We need the end piece for the free end of a ball-screw slide, 50 a year. Measure in mm from the screw axis at the slide body's end face, x outward, z up.

The screw carries a bearing 8 x 22 x 7 between x -9 and -2 and ends at x 1. It must be free to grow lengthwise. The body's room is 34 wide above z -20 and 27.6 from z 7.8 to 13. A trough 15.05 wide with its floor at z -23 gives the location, by its floor and near flank, which is at y -7.5; 4.5 holes come up through it at x -6, y ±3.8.

The carriage must meet a 3 mm rubber pad when its end reaches x -15, in the worst case with 1.1 kN near z -2. A strip clamp, 22 x 37.6, sits on top at z 17 from x 0, with 3.4 holes at x 17, y ±10.5. The customer's beam lies below z -32.5, and a moving plate passes at z 37.

The bearing has to float, so its 22 mm seat is 18 deep and has no shoulder near the ring. It runs from x -12 to 6, which leaves 8 mm beyond the bearing and 5 beyond the screw's end. The seat is blind, so dust cannot come in from the front.

The tongue ends at x -12, where the pad is glued on. It is 33 wide, clear of the body's walls. A key 15 wide does the locating, pushed against the near flank with 0.05 of play at the far one, with two M4 threads 8.5 deep.

If the carriage drives into the pad, those two screws hold the block: 1100 N over 2 x 8.8 mm² is 63 MPa in shear. The push also tips the block about the end of the trough's floor, 21 below it and 6 from the screws: 1100 x 21 / 6 = 3850 N, or 219 MPa of pull.

Milled 6061, with tongue, key and seat in one set-up so that the bearing stands true to the trough. The block is 37 long outside the body, and a pocket 2 deep takes the clamp.

The part in FreeCAD (millimetres):

```python
"""Front block."""

import math
import FreeCAD as App
import Part
from FreeCAD import Vector

PITCH = {1.6: 0.35, 2: 0.4, 2.5: 0.45, 3: 0.5, 4: 0.7, 5: 0.8}  # metric coarse threads
CORE_EXTRA = 2.5  # pitches drilled past a blind thread
POINT_ANGLE = 140  # of the drills
CORNER = 3.2  # inside corners of small pockets
LEAD_IN = 0.5
UP = Vector(0, 0, 1)
DOWN = Vector(0, 0, -1)


def point_of(d):
    """Length of a drill's point."""
    return d / 2 / math.tan(math.radians(POINT_ANGLE / 2))


def tapped(d, places, way, depth):
    """Cutters for blind tapped holes that start at the places and run along way."""
    pilot = round(d - PITCH[d] + 0.001, 2 if d < 3 else 1)
    deep = depth + CORE_EXTRA * PITCH[d]
    cutters = []
    for place in places:
        at = Vector(*place)
        thread = Part.makeCylinder(d / 2, depth, at, way)
        drill = Part.makeCylinder(pilot / 2, deep, at, way)
        point = Part.makeCone(pilot / 2, 0, point_of(pilot), at + way * deep, way)
        cutters.append(thread.multiFuse([drill, point]).removeSplitter())
    return cutters


def both_sides(half):
    """The corners of a symmetric outline, from those of its right half."""
    return half + [(-y, z) for y, z in half[::-1]]


def across(half):
    return (-half, half)


BODY_TOP = 17
RAIL_SEAT = -23
RAIL_W = 15
BLOCK_HALF, BLOCK_TOP, BLOCK_LOW = 23.5, 19, -30
FRONT_BLOCK_L = 37
TONGUE_L, TONGUE_HALF, TONGUE_LOW, TONGUE_TOP, TONGUE_TOP_HALF = 12, 16.5, -16.5, 12.4, 8  # clear of the raw walls; a key 15 wide stands in the trough
TONGUE_SCREWS = [(TONGUE_L / 2, y) for y in across(3.8)]  # they draw the key down
CLAMP_L = 22
CLAMP_W = 37.6
CLAMP_PLAY = 0.2
CLAMP_SCREWS = [(17, y) for y in across(10.5)]  # from the body's end
TAIL_BEARING = (8, 22, 7, 12.5)  # 608
TAIL_SEAT = 18
FRONT_BLOCK_HOLES = dict(
    key=tapped(4, [(-x, y, RAIL_SEAT) for x, y in TONGUE_SCREWS], UP, 8.5),
    clamp=tapped(3, [(x, y, BODY_TOP) for x, y in CLAMP_SCREWS], DOWN, 4.8),
)


def every(groups):
    return [hole for group in groups.values() for hole in group]


def end_block(length):
    """An end block with its tongue and the seat of a strip clamp; it runs from the body's end at x = 0 along +X."""
    shoulder = TONGUE_TOP - TONGUE_HALF + TONGUE_TOP_HALF
    block = Part.makeBox(length, 2 * BLOCK_HALF, BLOCK_TOP - BLOCK_LOW, Vector(0, -BLOCK_HALF, BLOCK_LOW))

    corners = both_sides([(RAIL_W / 2, RAIL_SEAT), (RAIL_W / 2, TONGUE_LOW), (TONGUE_HALF, TONGUE_LOW), (TONGUE_HALF, shoulder), (TONGUE_TOP_HALF, TONGUE_TOP)])
    points = [Vector(0, y, z) for y, z in corners]
    tongue = Part.Face(Part.makePolygon(points + points[:1])).extrude(Vector(-TONGUE_L, 0, 0))
    inside = [
        e for e in tongue.Edges
        if abs(e.CenterOfMass.x + TONGUE_L / 2) < 1e-4
        and abs(abs(e.CenterOfMass.y) - RAIL_W / 2) < 1e-4
        and abs(e.CenterOfMass.z - TONGUE_LOW) < 1e-4
    ]
    tongue = tongue.makeFillet(CORNER, inside)
    tongue = tongue.makeChamfer(LEAD_IN, [e for e in tongue.Edges if abs(e.CenterOfMass.x + TONGUE_L) < 1e-4])

    seat_l = CLAMP_L + CLAMP_PLAY
    seat_half = CLAMP_W / 2 + CLAMP_PLAY
    seat = Part.makeBox(seat_l, 2 * seat_half, BLOCK_TOP - BODY_TOP, Vector(0, -seat_half, BODY_TOP))
    seat = seat.makeFillet(CORNER, [
        e for e in seat.Edges
        if abs(e.CenterOfMass.x - seat_l) < 1e-4 and abs(abs(e.CenterOfMass.y) - seat_half) < 1e-4
    ])
    return block.fuse(tongue).removeSplitter().cut(seat)


def bearing_seat(x, d, depth):
    """A bore with a lead-in, from the face at x toward +X."""
    start, along = Vector(x, 0, 0), Vector(1, 0, 0)
    bore = Part.makeCylinder(d / 2, depth, start, along)
    lead_in = Part.makeCone(d / 2 + LEAD_IN, d / 2, LEAD_IN, start, along)
    return bore.fuse(lead_in).removeSplitter()


part = end_block(FRONT_BLOCK_L)
part = part.cut(bearing_seat(-TONGUE_L, TAIL_BEARING[1], TAIL_SEAT))
for hole in every(FRONT_BLOCK_HOLES):
    part = part.cut(hole)

result = part.removeSplitter()
Part.show(result)
```
